This panel lies in a recess in the sloping front of a laboratory shaker and carries the control board under a glued-on keypad film. With u across and v up the slope, the recess floor is 189 mm wide from v = -66 to -1, bowed to a 214 mm radius in front with corners of 26 and 12 mm, and open inside a rim 3 to 5 mm wide; the board lies 10.5 mm beneath it, has 3.2 mm holes at (-72, -44), (2, -12), (2, -44), (45, -28.5), (82, -12) and (71, -44.5), and takes 4 N at a key. Eight 3.5 mm plungers, at u = 16.5, 35.5, 54.5 and 73.5 and v = -18 and -35.5, end 2 mm above the floor and 0.2 mm under the film's 0.7 mm deep keys, and a 71 x 24.5 x 0.8 mm pane sits at (-44, -21) behind the film's 63 x 16.5 mm window; 1,000 a year.

The plungers fix the thickness. They end 2 mm above the recess floor, so a 1.5 mm panel leaves 0.5 mm standing out, which is 0.2 mm short of the film's 0.7 mm keys.

I use aluminium 5052 sheet. Laser cutting needs no tool at 1,000 a year, and the sheet is soft enough to clinch standoffs into. Six 4.2 mm holes take them flush, so that the film lies flat over them and a press on a key goes back into the panel.

The outline is 188.4 mm wide and follows the recess with 0.3 mm of play. The 9 mm key holes leave 2.75 mm round each plunger, so a board that sits slightly off doesn't rub.

The window is 65 x 18.5 mm, 1 mm behind the film's edge on every side and out of sight. Round it I mill a seat of 71.4 x 24.9 mm, 0.8 mm deep. The pane then lies flush on a 3.2 mm ledge.

The model, in FreeCAD:

```python
"""Panel."""

import math

import FreeCAD as App
import Part
from FreeCAD import Vector

KEYPAD = (191, -67, 0, 215, 27, 13)
PANEL_T = 1.5
KEYS = [(16.5 + 19 * i, -18 - 17.5 * j) for j in range(2) for i in range(4)]
KEY_HOLE = 9
DISPLAY_AT = (-44, -21)
PANE_T = 0.8
PANE_SEAT = (71.4, 24.9, 3)
PANEL_WINDOW = (65, 18.5, 2)
STANDOFFS = [(-72, -44), (2, -12), (2, -44), (45, -28.5), (82, -12), (71, -44.5)]


def slab(size, r, z0, z1, at=(0, 0)):
    """A round-cornered block from z0 to z1."""
    corner = Vector(at[0] - size[0] / 2, at[1] - size[1] / 2, z0)
    box = Part.makeBox(size[0], size[1], z1 - z0, corner)
    uprights = [e for e in box.Edges if e.BoundBox.ZLength > (z1 - z0) / 2]
    return box.makeFillet(r, uprights)


def bowed(width, front, back, nose_r, front_r, back_r, inset=0):
    """An outline with straight sides and back and a bowed front."""
    nose = Vector(0, front + nose_r, 0)
    x, y = width / 2 - inset, back - inset
    nose_r, front_r, back_r = nose_r - inset, front_r - inset, back_r - inset

    # front corner, tangent to the bow and to the side
    cx = x - front_r
    c = Vector(cx, nose.y - math.sqrt((nose_r - front_r) ** 2 - cx ** 2), 0)
    out = (c - nose).normalize()
    middle = (out + Vector(1, 0, 0)).normalize()

    # back corner
    b = Vector(x - back_r, y - back_r, 0)
    diagonal = Vector(1, 1, 0).normalize()

    right = [
        c + out * front_r,
        c + middle * front_r,
        Vector(x, c.y, 0),
        Vector(x, b.y, 0),
        b + diagonal * back_r,
        Vector(b.x, y, 0),
    ]
    left = [Vector(-v.x, v.y, 0) for v in reversed(right)]

    # counterclockwise from the right end of the bow
    edges = [
        Part.Arc(right[0], right[1], right[2]).toShape(),
        Part.LineSegment(right[2], right[3]).toShape(),
        Part.Arc(right[3], right[4], right[5]).toShape(),
        Part.LineSegment(right[5], left[0]).toShape(),
        Part.Arc(left[0], left[1], left[2]).toShape(),
        Part.LineSegment(left[2], left[3]).toShape(),
        Part.Arc(left[3], left[4], left[5]).toShape(),
        Part.Arc(left[5], nose - Vector(0, nose_r, 0), right[0]).toShape(),
    ]
    return Part.Face(Part.Wire(edges))


panel = bowed(*KEYPAD, 1.3).extrude(Vector(0, 0, PANEL_T))

cuts = [slab(PANEL_WINDOW[:2], PANEL_WINDOW[2], -1, PANEL_T + 1, at=DISPLAY_AT)]
cuts += [Part.makeCylinder(KEY_HOLE / 2, PANEL_T + 2, Vector(x, y, -1)) for x, y in KEYS]
cuts += [Part.makeCylinder(2.1, PANEL_T + 2, Vector(x, y, -1)) for x, y in STANDOFFS]
cuts.append(slab(PANE_SEAT[:2], PANE_SEAT[2], PANEL_T - PANE_T, PANEL_T + 1, at=DISPLAY_AT))

result = panel.cut(cuts).removeSplitter()
Part.show(result)
```
